- Joins the magnet ring of a drone motor to its shaft and propeller, at up to 30,000 rpm and 0.2 N m.
- Datum: motor mounting face, z = 0.
- Shaft: 5.025 mm seat, with a 7 mm collar under the cap at z 13.4.
- The propeller's flat hub, 13.2 mm across, sits at z 17. Its M5 nut clamps hub and cap on the collar with about 2.5 kN.
- Steel ring to be bonded on: bore 27.4 mm from z 13.4 to 15.5, and 27 mm below that, down to z 10.9.
- 14 magnets, each 21° wide, between radius 11.72 and 13.12, with tops at z 12. They need even spacing while their glue sets.
- Coils reach z 12.95 and need cooling air.
- 8,000 a year.

The press on the shaft is the hardest load, ahead of the nut's clamp. On the collar's 13.9 mm² of contact, 2.5 kN presses with 180 MPa. The press stresses the bore to about 380 MPa, so I use 7075-T6, which yields near 500 MPa. The cap is turned, then milled from below.

The 5 mm bore is a 0.025 mm press on the shaft. With a hub about 12.8 mm across, that gives 185 MPa of pressure and 250 MPa of hoop tension, which combine to the 380 MPa above. The rim is 27.38 mm across, which leaves 0.02 mm on the diameter for adhesive. Over its 2.1 mm height the peak torque shears the bond by only 0.08 MPa.

A thin skirt hangs down to z 11 inside the ring. Fourteen notches in it, 1 mm deep, seat the magnets' tops and space them, so no separate jig is needed.

Between hub and rim run six pairs of crossing spokes, 1.1 mm wide. Crossed, they carry torque mainly as push and pull, where radial spokes would bend. The openings pass air to the coils. The underside is flat at z 13.4, 0.45 mm above them, and the top rises toward the hub, where the clamp acts.

The part in build123d (millimetres):

```python
"""Bell cap. The propeller's nut clamps it on the shaft's collar; the flux ring is bonded on its rim, and the magnets stand in the notches of its skirt."""

import math
from build123d import *

RING_TOP = 15.5
CAP_D = 27.4
CAP_Z = 13.4
BOND = 0.02
POLES = 14
MAGNET_H = 7
MAGNET_ARC = 21
MAGNET_Z = 5
MAGNET_TOP = MAGNET_Z + MAGNET_H
SKIRT_R, SKIRT_Z, NOTCH_PLAY, NOTCH_R = (12.7, 13.45), 11, 0.03, (10.8, 15.4)  # the cap's skirt, whose notches seat and space the magnets
PROP_Z, SEAT_D, WINDOW_R = 17, 11.5, (6.3, 12.7)
SPOKES, SPOKE_W, SPOKE_OFFSET, SPOKE_CROSS, WINDOW_CORNER = 6, 1.1, 6, 9.8, 0.55
SHAFT_D = 5


def rounded(corners, plane=Plane.XY):
    """A sketch of straight sides through corners (x, y, radius)."""
    if sum(a[0] * b[1] - b[0] * a[1] for a, b in zip(corners, corners[1:] + corners[:1])) < 0:
        corners = corners[::-1]
    with BuildSketch(plane) as sketch:
        with BuildLine():
            FilletPolyline(*[corner[:2] for corner in corners], radius=[corner[2] for corner in corners], close=True)
        make_face()
    return sketch.sketch


def section(points):
    """The (radius, z) section of a turned piece."""
    return rounded([(r, z, 0) for r, z in points], Plane.XZ)


def cap_windows():
    """The three openings at one pair of crossing spokes: inside the cross, outside it, and between it and the next."""
    lean, half, r = math.asin(SPOKE_OFFSET / SPOKE_CROSS), SPOKE_W / 2, WINDOW_CORNER
    hub, rim, pitch = WINDOW_R[0] + 0.1, WINDOW_R[1] - 0.2, 2 * math.pi / SPOKES

    def triangle(apex, foot):
        spread = abs(foot - apex) * math.tan(lean)
        return rounded([(apex, 0, r), (foot, spread, r), (foot, -spread, r)])

    def polar(radius, angle, corner):
        return (radius * math.cos(angle), radius * math.sin(angle), corner)

    knee = (math.hypot(SPOKE_CROSS, half / math.cos(lean)), math.atan2(half / math.cos(lean), SPOKE_CROSS))
    heel = lean - math.asin((SPOKE_OFFSET - half) / rim)
    between = [polar((SPOKE_OFFSET + half) / math.sin(lean + pitch / 2), pitch / 2, 1), polar(*knee, 1), polar(rim, heel, r), polar(rim / math.cos(pitch / 2 - heel), pitch / 2, 8),
               polar(rim, pitch - heel, r), polar(knee[0], pitch - knee[1], 1)]
    return [triangle(SPOKE_CROSS - half / math.sin(lean), hub), triangle(SPOKE_CROSS + half / math.sin(lean), rim), rounded(between)]


def magnet_notch():
    """The opening in the cap's skirt for the magnet on +x; its round corners lie clear of the skirt."""
    slope = math.tan(math.radians(MAGNET_ARC / 2))
    side = [(r, r * slope + NOTCH_PLAY, 1.55) for r in NOTCH_R]
    return rounded(side + [(x, -y, r) for x, y, r in reversed(side)])


CAP_RIM = (CAP_D - BOND) / 2
CAP_SECTION = [(SHAFT_D / 2, CAP_Z + 0.3), (SHAFT_D / 2 + 0.3, CAP_Z), (SKIRT_R[0], CAP_Z), (SKIRT_R[0], SKIRT_Z), (SKIRT_R[1] - 0.2, SKIRT_Z), (SKIRT_R[1], SKIRT_Z + 0.2),
               (SKIRT_R[1], CAP_Z), (CAP_RIM, CAP_Z), (CAP_RIM, RING_TOP), (WINDOW_R[1], RING_TOP), (WINDOW_R[0], PROP_Z - 0.4), (SEAT_D / 2, PROP_Z), (SHAFT_D / 2, PROP_Z)]

windows, notch = cap_windows(), magnet_notch()
with BuildPart() as cap:
    revolve(section(CAP_SECTION), Axis.Z)
    with BuildSketch():
        with PolarLocations(0, SPOKES):
            add(windows)
    extrude(amount=PROP_Z, mode=Mode.SUBTRACT)
    with BuildSketch():
        with PolarLocations(0, POLES):
            add(notch)
    extrude(amount=MAGNET_TOP, mode=Mode.SUBTRACT)

result = cap.part
```
